Design the body that runs up and down on a router's Z guides. The datum is the lead screw's axis and the block's top face.

Guide rods stand 41 mm either side; each takes two ball bushes, 21 mm outside and 30 mm long, which need grease. The lead nut has a 12 mm body 25 mm long, and a flange below with M3 screws 9 mm either side. At the top of travel a 19 mm coupling reaches 27 mm into the block. A tool plate fits 13 mm ahead on M5 screws, 24 and 54 mm either side, 8 and 48 mm down. The fixed back plate is 19 mm behind.

End plates are 226 mm apart; we need at least 115 mm of travel, and 24 mm below the block is reserved for stop legs (M4). A home switch roller, 57 mm to the right, is free at 14.5 mm behind the axis, trips at 16.5 and bottoms at 17.3. An earth lead's ring lug is held by an M4 screw in the block's right side. The cutter sees 60 N, 188 mm below the upper bushes. 200 a year.

Bush spacing sets how stiffly the cutter is held, and travel limits it. A block 72 mm high leaves 226 - 24 - 72 = 130 mm of travel and puts the bushes 42 mm apart. The lower pair then carries 60 x 188 / 42 = 269 N.

It is milled from 6061-T6, 120 x 30 x 72 mm. The bush seats are bored straight through at 21.02 mm, so upper and lower bushes line up, and the bushes are bonded in. The 12 mm between them is a grease room, reached by a threaded M4 port in each side.

A 22 mm recess, 29 mm deep, swallows the coupling. Below it a 12.5 mm bore clears the nut.

The rear face is 17 mm behind the axis: far enough to trip the switch, short of its limit, and 2 mm clear of the back plate. A 30 degree ramp on the right rear edge starts at 13.5 mm, so the roller climbs on gently. Shallow seats underneath locate two stop legs, and an M4 thread in the right side takes the earth screw.

The model, in CadQuery:

```python
"""Slide block. The origin is on the lead screw's axis at the block's underside, 72 mm below the brief's datum; y points to the rear.

SLIDE_TOP, RIDER_LOW, GREASE_Z, RIDER_EARTH_Z and the heights in SLIDE_SCREW_HOLES count from the bench under the machine.
"""

import math
import cadquery as cq

PITCH = {2: 0.4, 3: 0.5, 4: 0.7, 5: 0.8}
TAP_DRILL = {2: 1.6, 3: 2.5, 4: 3.3, 5: 4.2}
DRILL_PAST = 2  # pitches of drilled hole under a blind thread
DRILL_POINT = 0.3  # of a 118 degree drill, in diameters
LEAD_IN = 0.5
RAMP_ANGLE = 30
ROD_X = 41
ROD_HOLES = [(s * ROD_X, 0) for s in (-1, 1)]
LEAD_NUT_HOLES = [(s * 9, 0) for s in (-1, 1)]
SLIDE_WIDTH = 120
SLIDE_TOP = 278
RIDER_H, RIDER_REAR, RIDER_FRONT = 72, 17, -13  # the slide block, from the screw's axis
RIDER_LOW = SLIDE_TOP - RIDER_H
BUSH_SEAT = 21.02
RIDER_NUT_BORE, RIDER_RECESS, RIDER_RECESS_DEPTH = 12.5, 22, 29  # the recess takes the coupling
RIDER_TAP, RIDER_NUT_TAP = 8.5, 8
GREASE_Z = 240
RIDER_RAMP_H, RIDER_RAMP_X, RAMP_RUNOUT = 3.5, 50, 0.5  # the Z switch's ramp, on the top rear edge
RIDER_RAMP_L = RIDER_RAMP_H / math.tan(math.radians(RAMP_ANGLE))
LEG_SEAT = 8.5
LEG_SINK = 1
LEG_TAP = 10.5
LEG_HOLES = [(s * 27, 8) for s in (-1, 1)]
RIDER_EARTH_Y, RIDER_EARTH_Z, RIDER_EARTH_TAP = 9, 256, 7.5
SLIDE_SCREW_HOLES = [(s * x, z) for s in (-1, 1) for x in (24, 54) for z in (230, 270)]


def tapped_blind(workplane, points, size, depth):
    """Cutters for blind tapped holes that go down from the workplane."""
    drill = TAP_DRILL[size]
    drilled = depth + DRILL_PAST * PITCH[size]
    cutter = (
        cq.Workplane("XZ")
        .polyline([
            (0, 0),
            (size / 2, 0),
            (size / 2, -depth),
            (drill / 2, -depth),
            (drill / 2, -drilled),
            (0, -drilled - DRILL_POINT * drill),
        ])
        .close()
        .revolve(360, (0, 0, 0), (0, 1, 0))
        .val()
    )
    return workplane.pushPoints(points).eachpoint(lambda loc: cutter.moved(loc), True)


front = cq.Workplane("XZ", origin=(0, RIDER_FRONT, 0))
side = cq.Workplane("YZ", origin=(SLIDE_WIDTH / 2, 0, 0))
underside = cq.Workplane(cq.Plane((0, 0, 0), (1, 0, 0), (0, 0, -1)))  # its y points to the front

# the block, with a lead-in at both mouths of the bush seats
block = (
    cq.Workplane("XY")
    .moveTo(0, (RIDER_FRONT + RIDER_REAR) / 2)
    .rect(SLIDE_WIDTH, RIDER_REAR - RIDER_FRONT)
    .extrude(RIDER_H)
    .faces(">Z")
    .workplane(origin=(0, 0, 0))
    .pushPoints(ROD_HOLES)
    .hole(BUSH_SEAT)
    .faces("<Z or >Z")
    .edges("%CIRCLE")
    .chamfer(LEAD_IN)
    .faces(">Z")
    .workplane(origin=(0, 0, 0))
    .cboreHole(RIDER_NUT_BORE, RIDER_RECESS, RIDER_RECESS_DEPTH)
)

block = block.cut(tapped_blind(front, [(x, z - RIDER_LOW) for x, z in SLIDE_SCREW_HOLES], 5, RIDER_TAP))
block = block.cut(tapped_blind(underside, LEAD_NUT_HOLES, 3, RIDER_NUT_TAP))

# grease holes, from the ends into the bush seats
for s in (-1, 1):
    block = block.cut(
        cq.Workplane("YZ", origin=(s * ROD_X, 0, GREASE_Z - RIDER_LOW))
        .circle(4 / 2)
        .extrude(s * (SLIDE_WIDTH / 2 - ROD_X))
    )

# legs
block = block.cut(tapped_blind(underside, [(x, -y) for x, y in LEG_HOLES], 4, LEG_TAP))
block = block.cut(cq.Workplane("XY").pushPoints(LEG_HOLES).circle(LEG_SEAT / 2).extrude(LEG_SINK))

# the Z switch's ramp
block = block.cut(
    cq.Workplane("YZ", origin=(RIDER_RAMP_X, 0, 0))
    .polyline([
        (RIDER_REAR, RIDER_H - RIDER_RAMP_L),
        (RIDER_REAR, RIDER_H),
        (RIDER_REAR - RIDER_RAMP_H, RIDER_H),
    ])
    .close()
    .extrude(SLIDE_WIDTH / 2)
)
runout = cq.Solid.makeCone(  # where the cutter leaves the ramp
    RAMP_RUNOUT,
    RAMP_RUNOUT + RIDER_RAMP_H,
    RIDER_RAMP_L,
    pnt=cq.Vector(RIDER_RAMP_X, RIDER_REAR + RAMP_RUNOUT, RIDER_H - RIDER_RAMP_L),
)
block = block.cut(cq.Workplane(obj=runout))

block = block.cut(tapped_blind(side, [(RIDER_EARTH_Y, RIDER_EARTH_Z - RIDER_LOW)], 4, RIDER_EARTH_TAP))

result = block
```
